Two joints of a robot end their travel against a pin like this. In a crash it is the piece to be sacrificed, so the castings survive.

- Seats: 20 H7 holes, 60 mm deep, one in ductile iron and one in aluminium. Datum: the mouth of the hole. The iron one is blind; the aluminium one has a 12 mm hole through its floor, for driving out a bent pin.
- The aluminium may run 40 K above room temperature; the pin must stay tight without screws.
- A polyurethane sleeve, 19.5 mm bore and 35 mm long, goes over the free end.
- Iron seat: 16.2 kN sideways, centred 31 mm above the mouth. Aluminium seat: 12.2 kN at about 27 mm.
- Bear these loads without set; beyond them, bend and don't snap.
- In the iron seat's joint, parts pass 39 mm above the mouth.
- Needed: 2,000 a year.

The pin is 96 long: 60 in the seat and 36 outside, which holds the sleeve and leaves 3 mm to the parts above. The shank is drawn 0.04 over 20, and must be ground to between 0.040 and 0.048 over, the upper part of s6. Even in the largest H7 hole about 0.02 of grip then remains, and 40 K in aluminium takes away only 20 × 11e-6 × 40 = 0.009. The smallest s6 shank, 0.035 over, would keep just 0.005 when warm, and the flattening of the two surfaces' roughness can use that up.

An 18 mm neck, from 1 below the mouth to 9 above it, decides where the pin bends. The larger load gives it 16,200 × 31 / 573 ≈ 880 MPa. That calls for 42CrMo4, turned, hardened and tempered to about 38 HRC, where it yields near 1,050 MPa but still bends. Yield then begins at about 19 kN. A plain 20 mm pin would need 37% more force to bend, and the casting would have to bear it.

The neck's corners have 1 mm radii so that no crack starts there. The shank is ground for the press fit.

The change after a crash asks one thing of the iron casting. Its seat is blind and the pin has no thread to pull it by, so there a bent pin would have to be drilled out. The casting's designer is therefore asked for a 12 mm hole too, from the floor of the seat through about 120 mm of iron to the underside, so that the pin can be driven out. About 20 mm above the underside this hole would leave only 1 mm of iron beside the casting's hollow, so the wall there is to be 3 mm thicker. Even then the joint must be taken apart for the change and the underside laid free: the pin has to rise 60 mm to leave its seat, and the parts above leave it only 3. The model below shows the pin alone.

CAD program (CadQuery, mm):

```python
"""Stop pin."""

import cadquery as cq

STOP_PIN = 20
STOP_NECK = 18
STOP_PIN_SEAT = 60
STOP_PIN_OUT = 36

STOP_SHANK = STOP_PIN / 2 + 0.02  # radius; ground to the upper part of s6, which stays tight in the warm aluminium seat

result = (
    cq.Workplane("XZ")
    .moveTo(0, -STOP_PIN_SEAT)
    .lineTo(STOP_SHANK - 1, -STOP_PIN_SEAT)
    .lineTo(STOP_SHANK, -STOP_PIN_SEAT + 1)
    .lineTo(STOP_SHANK, -1)
    .lineTo(STOP_NECK / 2 + 1, -1)
    .tangentArcPoint((STOP_NECK / 2, 0), relative=False)
    .lineTo(STOP_NECK / 2, 8)
    .tangentArcPoint((STOP_NECK / 2 + 1, 9), relative=False)
    .lineTo(STOP_SHANK, 9)
    .lineTo(STOP_SHANK, STOP_PIN_OUT - 1)
    .lineTo(STOP_SHANK - 1, STOP_PIN_OUT)
    .lineTo(0, STOP_PIN_OUT)
    .close()
    .revolve(360, (0, 0, 0), (0, 1, 0))
)
```
